Turns the laser head of a small drone, 50,000 a year. The head's axis is the origin; z = 0 is the pinion's lower end.
- Pinion: acetal, module 0.5, 12 teeth, 20°, 2.8 mm wide, axis at y = 6. The head must turn at a third of its speed, the same way round.
- Head spindle: 8.6 mm with a flat 3.95 from the axis toward +y, from z = 6 to 8.9, bonded in. From there down to its end at z = 3.2 it tapers from 8.5 to 8.4 mm, and the flat runs on.
- A fixed bearing face at z = 9.1 must keep the head from lifting.
- A loose stop ring, 11.3 mm bore and 13.3 outside, lies round the axis above z = 4.2. Its tab, radius 6.1 to 9 and 20° wide, stands at +y in mid travel. It must be picked up after 160° either way, by something no higher than z = 5.7.
- The housing leaves a radius of 11.5. Peak torque is 25 mN m.

Same direction and 3:1 at 6 mm centres means an internal gear with 36 teeth. Its pitch radius is 9 mm, so peak torque puts only 25 / 9 = 2.8 N on the teeth. PA6 is ample for that and runs well on acetal.

The teeth stand only 0.55 module inside the pitch circle. To mesh with 12 teeth, the tips must stay outside √(8.46² + 2.05²) = 8.70 mm. They lie at 8.73; full-height teeth would reach 8.5 and foul the pinion. About 1.1 mm of rim is left behind the roots.

A 1 mm web closes the top and carries an 11 mm hub, bored with the spindle's flat. The hub ends at z = 8.9, 0.2 mm under the bearing face, and so holds the head down. A lug 20° wide at -y, 1.4 mm high, meets the stop's tab after 180 - 10 - 10 = 160°. Core and cavity form everything without slides.

The model, in CadQuery:

```python
"""Ring gear."""

import math
import cadquery as cq

THIN = 1.0
DRAFT = 0.7
SLOPE = math.tan(math.radians(DRAFT))
BOND = 0.1
SPINDLE_SEAT = 8.6
SPINDLE_FLAT = 3.95
BEARING_LOW = 75.5
MODULE = 0.5
RING_TEETH = 36
GEAR_Z = 66.4
GEAR_W = 3.2
LUG_HALF = 10
LUG_IN = 7
LUG_OUT = 9
LUG_H = 1.4
GEAR_HUB = SPINDLE_SEAT + 2.4


def polar(r, degrees):
    return r * math.cos(math.radians(degrees)), r * math.sin(math.radians(degrees))


def sector(inner, outer, start, end):
    return [polar(inner, start), polar(outer, start), polar(outer, end), polar(inner, end)]


def peg(d, z0, z1, slope=SLOPE):
    """A boss or a cored hole: diameter d at z0, narrowing toward z1."""
    return (
        cq.Workplane("XZ")
        .polyline([(0, z0), (d / 2, z0), (d / 2 - slope * abs(z1 - z0), z1), (0, z1)])
        .close()
        .revolve(360, (0, 0, 0), (0, 1, 0))
    )


def flatted(d, flat, z0, z1):
    """A shaft, or its hole, with a flat toward +y."""
    x = math.sqrt((d / 2) ** 2 - flat**2)
    return (
        cq.Workplane("XY", origin=(0, 0, z0))
        .moveTo(-x, flat)
        .threePointArc((0, -d / 2), (x, flat))
        .close()
        .extrude(z1 - z0)
    )


def toothed(teeth, inner, outer, backlash, turn):
    """An involute outline at 20 degrees between two radii, with a tooth at turn."""
    pitch = MODULE * teeth / 2
    base = pitch * math.cos(math.radians(20))

    def involute(r):
        a = math.acos(min(base / r, 1))
        return math.degrees(math.tan(a) - a)

    def half(r):
        return 90 / teeth - math.degrees(backlash / 2 / pitch) + involute(pitch) - involute(r)

    start = max(inner, base)
    radii = [inner] * (inner < base) + [start + (outer - start) * k / 3 for k in range(4)]
    profile = cq.Workplane("XY")
    for k in range(teeth):
        at = turn + 360 * k / teeth
        up = [polar(r, at - half(r)) for r in radii]
        down = [polar(r, at + half(r)) for r in reversed(radii)]
        profile = profile.lineTo(*up[0]) if k else profile.moveTo(*up[0])
        profile = (
            profile.spline(up[1:], includeCurrent=True)
            .lineTo(*down[0])
            .spline(down[1:], includeCurrent=True)
        )
    return profile.close()


pitch, hub = MODULE * RING_TEETH / 2, BEARING_LOW - 0.2 - GEAR_Z
lug = (
    cq.Workplane("XY", origin=(0, 0, GEAR_W + 0.5))
    .polyline(sector(LUG_IN, LUG_OUT, 270 - LUG_HALF, 270 + LUG_HALF))
    .close()
    .extrude(THIN + LUG_H - 0.5)
)
teeth = toothed(RING_TEETH, pitch - 0.55 * MODULE, pitch + 1.25 * MODULE, -0.05, 90).extrude(GEAR_W)

result = (
    peg(2 * pitch + 3.5, 0, GEAR_W + THIN)
    .union(peg(GEAR_HUB, GEAR_W + 0.5, hub))
    .union(lug)
    .cut(teeth)
    .cut(flatted(SPINDLE_SEAT + BOND, SPINDLE_FLAT + BOND / 2, 0, hub))
)
```
